- Carries a drone's autopilot on soft mounts, so that its motion sensors don't feel the rotors, which turn at about 40 Hz in hover.
- Datum: tray centre, x forward.
- Autopilot: plastic case of 76 x 44 x 16 mm, 50 g, with a flat bottom and no screw holes. Plugs go in on all four sides.
- Four gel mounts below, at (±43.3, ±25), each 8 mm across with an M3 thread on top and 0.3 N/mm.
- The next deck is 36 mm above the mounts.
- Dry, inside the hull.
- One per aircraft, 50 aircraft a year.

The mounts only work if what they carry swings well below 40 Hz. Together they give 1.2 N/mm. The tray weighs about 18 g, so 68 g swings at √(1,200/0.068)/2π = 21 Hz, and a bit under 40% of the rotors' shaking gets through. A much lighter tray would raise that frequency, so there is no reason to go below 1.5 mm sheet.

The outline is 96 x 60 mm, just enough to leave 3 mm of metal outside the four 3.4 mm screw holes. The screws stand clear of the case's corners.

The case has no holes, so it is stuck down with foam tape. Two 26 mm square windows leave a strip 9 mm wide along each long side of the case, and a web between them, for the tape.

It is flat 6061-T6, laser-cut, tumbled and anodised.

The model, in CadQuery:

```python
"""Autopilot tray."""

import math
import cadquery as cq

ARMS = {1: -90, 2: 90, 3: 30, 4: -150, 5: -30, 6: 150}  # bearing of each arm
SHEET = 1.5
POWER_HOLES_R = 50
TAIL_HOLE = (-74, -11)
TRAY = (96, 60)


def sin(angle):
    return math.sin(math.radians(angle))


def cos(angle):
    return math.cos(math.radians(angle))


def polar(radius, angle):
    return radius * cos(angle), radius * sin(angle)


POWER_HOLES = [TAIL_HOLE, *(polar(POWER_HOLES_R, a) for a in ARMS.values())]
TRAY_HOLES = POWER_HOLES[3:]

windows = (
    cq.Workplane("XY")
    .rarray(34, 1, 2, 1)
    .rect(26, 26)
    .extrude(SHEET)
    .edges("|Z")
    .fillet(5)
)

tray = (
    cq.Workplane("XY")
    .rect(*TRAY)
    .extrude(SHEET)
    .edges("|Z")
    .fillet(5)
    .cut(windows)
    .faces(">Z")
    .workplane(origin=(0, 0, SHEET))
    .pushPoints(TRAY_HOLES)
    .hole(2 * 1.7)
)

result = tray
```
